A blind motor is delivered with its sprung drive plug collapsed. Something must hold the plug's three ribs down until the owner slides the blind tube over it, and then get out of the way and come off, with no tool. It is used once. 40,000 a year.

Lengths run from the head-side face of the plug's flange, toward the plug's nose:

- The ribs stand at 0, 135 and 225 degrees (0 is the back) and begin at 14.8 mm. Their ridges lie 17 mm from the axis, and each pushes outward with about 31 N.
- The flange reaches 16.6 mm radius at those angles, and the casings round the ribs, which begin where the ribs do, 16.8 mm; both are 8.8 mm wide. The plug's body between the ribs has 11.7 mm.
- A screw head, 5.7 mm wide, stands at minus 4 mm on the front, and must be reachable.
- The motor's 25 mm housing begins at minus 10.7 mm and is free for some 500 mm.
- The blind tube comes from the nose side, with a bore of 35 to 42 mm.

The tube itself can do the removing: it pushes a sleeve off the ribs and back along the housing. The sleeve is an ABS moulding, red so that nobody leaves it on.

Its outline bulges over the ribs and draws in to 12.8 mm radius between them, which still clears the housing. It is 35.5 mm long and covers only the first 11 mm of the ribs, where its bore is just over 17 mm in radius. Three inner stops meet the flange and fix how far it goes on.

Sloping fins rise to 22 mm radius. The end of any tube up to 42 mm bore meets them, or the sleeve's own edge, and pushes.

The sleeve must then come off sideways, since the head blocks the housing's end. A slit runs 27.5 mm along it and leaves an 8 mm web, about 2.1 mm thick. The owner pulls on ears that reach 26.5 mm from the axis, and the web breaks. A slot 6.2 mm wide at the front leaves the screw open.

The time in store sets the wall, since the ribs push on the sleeve from the day it is fitted. ABS bears only about 10 MPa for months; beyond that it creeps open or cracks. Taken as a ring, the sleeve is bent by 0.19 x 31 x 18.1 = 107 Nmm at each rib. Over some 15 mm of its length and 2.1 mm of wall, that makes 9.7 MPa. Midway between ribs it is 0.1 x 31 x 18.1 = 56 Nmm, or 9.5 MPa in the web. Both are only just low enough. A 1.2 mm wall with a 10 mm web would see 29 and 23 MPa. But that thinner sleeve would come off more easily. The web's section is 17 mm² instead of 12, and against being bent open it is 8 x 2.1² / (10 x 1.2²) = 2.45 times as strong. The wall is 1.75³ = 5.4 times as stiff to spread over the housing. Whether bare hands manage both is open: before the mould is cut, sleeves machined from ABS to these sizes must be torn open by their ears and taken off a 25 mm tube.

The part in build123d (millimetres):

```python
"""Retainer. Holds the ribs down until the blind tube's end meets its fins and strips it back along the housing.
It is then pried open by its ears, which breaks the web at the end of its slit, and thrown away.
z = 0 is its end toward the head, 9.7 mm on the head's side of the flange's face; z runs toward the plug's nose, and +X is the back.
The names that end in _X are places along the whole motor, and only their differences count here."""

from math import acos, cos, degrees, radians, sin, tan
from build123d import *

DRAFT = 0.6
FRONT = 180
RIB_ANGLES = (0, 135, 225)
DRIVE_X = 553
DRIVE_FLANGE_T = 1.8
HUB_SCREW_X = 547.2
RETAINER_X, RETAINER_LEN, RETAINER_SLIT_ANGLE, RETAINER_SLIT_W, RETAINER_WEB = 541.5, 35.5, 82, 2.8, 8  # web
RETAINER_OUT, RETAINER_IN = (19.7, 15.8), (16.75, 12.8)  # radii over the ribs, and between them; at the ribs this leaves 2.1 of wall, which bears their push in store
EAR_ANGLES, EAR_R, EAR_T, RETAINER_FIN_R, SCREW_SLOT_W = (132, 222, 347), 26.5, 1.8, 22, 6.2


def lean(height):
    """How far a drafted wall leans in over that height."""
    return height * tan(radians(DRAFT))


def polar(r, angle):
    return r * cos(radians(angle)), r * sin(radians(angle))


def turned(angles):
    return [Rot(0, 0, angle) for angle in angles]


def radial(angle, r, z):
    """A plane that looks outward at that angle, r from the axis; its x runs round the axis and its y along it."""
    return Plane((*polar(r, angle), z), x_dir=(*polar(1, angle + 90), 0), z_dir=(*polar(1, angle), 0))


def half_section(*points, plane=Plane.XZ):
    with BuildSketch(plane) as sketch:
        with BuildLine():
            Polyline(*points, close=True)
        make_face()
    return sketch.sketch


def disc(d, z=0, at=(0, 0), plane=None):
    with BuildSketch(plane or Plane.XY.offset(z)) as sketch:
        with Locations(at):
            Circle(d / 2)
    return sketch.sketch


def bar(x0, x1, width, z=0, y=0, angle=0):
    """A rectangle from x0 to x1 at height z, turned about the axis."""
    with BuildSketch(Plane((0, 0, z), x_dir=(*polar(1, angle), 0), z_dir=(0, 0, 1))) as sketch:
        with Locations(((x0 + x1) / 2, y)):
            Rectangle(x1 - x0, width)
    return sketch.sketch


def shroud(radii):
    """The retainer's outline: one arc over the two front ribs, one over the back rib, and tangents down to its waist."""
    lobe, waist = radii
    front, back, reach = 118, 17, degrees(acos(waist / lobe))
    with BuildSketch() as sketch:
        with BuildLine():
            ThreePointArc(*(polar(lobe, a) for a in (front, FRONT, -front)))
            ThreePointArc(*(polar(lobe, a) for a in (-back, 0, back)))
            for side in (1, -1):
                start, end = side * (back + reach), side * (front - reach)
                Line(polar(lobe, side * back), polar(waist, start))
                ThreePointArc(*(polar(waist, a) for a in (start, (start + end) / 2, end)))
                Line(polar(waist, end), polar(lobe, side * front))
        make_face()
    return sketch.sketch


def retainer_screw_slot():
    with BuildSketch(radial(FRONT, 10, 0)) as sketch:
        SlotOverall(2 * (HUB_SCREW_X - RETAINER_X) + SCREW_SLOT_W, SCREW_SLOT_W, rotation=90)
    return sketch.sketch


def make_retainer_slit():
    with BuildPart() as slit:
        extrude(bar(11, 17, RETAINER_SLIT_W, angle=RETAINER_SLIT_ANGLE), RETAINER_LEN - RETAINER_WEB, taper=DRAFT)
    return slit.part


stop = DRIVE_X - DRIVE_FLANGE_T - RETAINER_X
with BuildPart() as retainer:
    extrude(shroud(RETAINER_OUT), RETAINER_LEN, taper=1)
    with BuildPart(mode=Mode.PRIVATE) as fin:
        extrude(bar(15, RETAINER_FIN_R, 1.8), RETAINER_LEN - 2, taper=DRAFT)
        extrude(half_section((RETAINER_FIN_R, 15), (25, 15), (25, RETAINER_LEN), (17.2, RETAINER_LEN)), 2, both=True, mode=Mode.SUBTRACT)
        with BuildSketch():
            with BuildLine():
                Polyline((EAR_R - 1.6, -1.8), (15, -6), (15, 6), (EAR_R - 1.6, 1.8))
                ThreePointArc((EAR_R - 1.6, 1.8), (EAR_R, 0), (EAR_R - 1.6, -1.8))
            make_face()
        extrude(amount=EAR_T)
    with Locations(*turned(EAR_ANGLES)):
        add(fin.part)
    extrude(Pos(0, 0, RETAINER_LEN) * shroud([r + lean(RETAINER_LEN) for r in RETAINER_IN]), -RETAINER_LEN, taper=DRAFT, mode=Mode.SUBTRACT)
    extrude(shroud(RETAINER_OUT), EAR_T - 0.3, taper=3)
    extrude(bar(14, 16.9, RETAINER_SLIT_W + 2.6, angle=RETAINER_SLIT_ANGLE), EAR_T)  # a lip on each side of the slit
    extrude(disc(2 * RETAINER_IN[1] - 0.1), EAR_T, mode=Mode.SUBTRACT)
    for angle in RIB_ANGLES:  # stops against the plug's flange
        extrude(bar(RETAINER_IN[1], 17.4, 1.6, angle=angle), stop, taper=DRAFT)
    extrude(retainer_screw_slot(), 15, mode=Mode.SUBTRACT)
    add(make_retainer_slit(), mode=Mode.SUBTRACT)

result = retainer.part
```
